Please design the chest panel of a radio-controlled skydiver's box-shaped torso. It closes the front and keeps the box square while two risers pull 85 N each on a crossbar inside.

Measure from the middle of the top edge. The torso is 113 mm wide and 160 mm high. The side walls, 3 mm thick, have fingers in the second, fourth and sixth of seven equal divisions of the height. Top and floor, also 3 mm, have fingers in the second and fourth of five equal divisions of the width. Two shelves each bring one central tab, 22.5 × 3 mm, at 80 and 125.5 mm down.

Owners loop the risers under the crossbar by hand; its lower edge is 21 mm down. Servos from 75 mm downward must stay covered. Mark, without cutting through, a thumb notch 33 mm wide and 5.5 mm deep under the access opening. We need 50 a year.

The panel is flat, with joints on all four edges, so I cut it by laser from 3 mm birch plywood. That matches the neighbours' finger depth and needs no tooling for 50 a year.

The notches follow the given divisions and are 0.1 mm wider than their pitch, for glue and easy entry. Two through slots, 22.7 × 3.1 mm, take the shelf tabs and tie the panel in mid-height.

The access window is 80 × 47 mm and starts 22 mm down, just under the crossbar, so fingers come in where the risers pass. It ends at 69 mm, above the servos. Beside it 16.5 mm of plywood remains, or 13.5 mm behind a finger notch, which keeps the frame stiff against racking.

The thumb notch is an arc of 27.5 mm radius, scored 0.3 mm deep in the front face. Its lowest point stays nearly 4 mm above the upper shelf's slot, so the slot survives if somebody cuts the notch out.

The part in FreeCAD (millimetres):

```python
"""Torso front."""

import FreeCAD as App
import Part
from FreeCAD import Vector

PLY = 3
PLAY = 0.1  # on each finger, tab and slot; the thicknesses above are set to each batch of sheet
TORSO_W, TORSO_H = 113, 160
FINGER_W, FINGER_H = TORSO_W / 5, TORSO_H / 7
WINDOW_W, WINDOW_H, WINDOW_TOP = 80, 47, -22
SCORE_W, SCORE_SAG, SCORE_LINE, SCORE_DEEP = 33, 5.5, 0.45, 0.3  # scored line of the thumb notch
SCORE_R = (SCORE_W ** 2 / 4 + SCORE_SAG ** 2) / (2 * SCORE_SAG)
SCORE_CENTRE = (0, WINDOW_TOP - WINDOW_H - SCORE_SAG + SCORE_R)
SHELVES = (-80, -125.5)


def notches(a, b, spans):
    """Cutters for finger notches one sheet deep along the edge from a to b; the spans count from a."""
    along = (b - a).normalize()
    turn = App.Rotation(Vector(1, 0, 0), along)
    cutters = []
    for start, end in spans:
        width = end - start + PLAY
        cutter = Part.makeBox(width, 2 * PLY, PLY, Vector(-width / 2, -PLY, 0))
        cutter.Placement = App.Placement(a + along * ((start + end) / 2), turn)
        cutters.append(cutter)
    return cutters


def every_other(pitch, count, first):
    return [(k * pitch, (k + 1) * pitch) for k in range(first, count, 2)]


def slots(places, width, height):
    width, height = width + PLAY, height + PLAY
    return [Part.makeBox(width, height, PLY, Vector(x - width / 2, y - height / 2, 0)) for x, y in places]


half = TORSO_W / 2
front = Part.makeBox(TORSO_W, TORSO_H, PLY, Vector(-half, -TORSO_H, 0))

cutters = []
for x in (-half, half):
    cutters += notches(Vector(x, 0, 0), Vector(x, -TORSO_H, 0), every_other(FINGER_H, 7, 1))
for z in (0, -TORSO_H):
    cutters += notches(Vector(-half, z, 0), Vector(half, z, 0), every_other(FINGER_W, 5, 1))
cutters.append(Part.makeBox(WINDOW_W, WINDOW_H, PLY, Vector(-WINDOW_W / 2, WINDOW_TOP - WINDOW_H, 0)))
cutters += slots([(0, z) for z in SHELVES], FINGER_W, PLY)
front = front.cut(cutters)

score_base = Vector(*SCORE_CENTRE, PLY - SCORE_DEEP)
score = Part.makeCylinder(SCORE_R + SCORE_LINE / 2, SCORE_DEEP, score_base)
score = score.cut(Part.makeCylinder(SCORE_R - SCORE_LINE / 2, SCORE_DEEP, score_base))
score = score.common(Part.makeBox(
    WINDOW_W, 2 * SCORE_SAG, SCORE_DEEP,
    Vector(-WINDOW_W / 2, WINDOW_TOP - WINDOW_H - 2 * SCORE_SAG, PLY - SCORE_DEEP)))
front = front.cut(score)

result = front.removeSplitter()
Part.show(result)
```
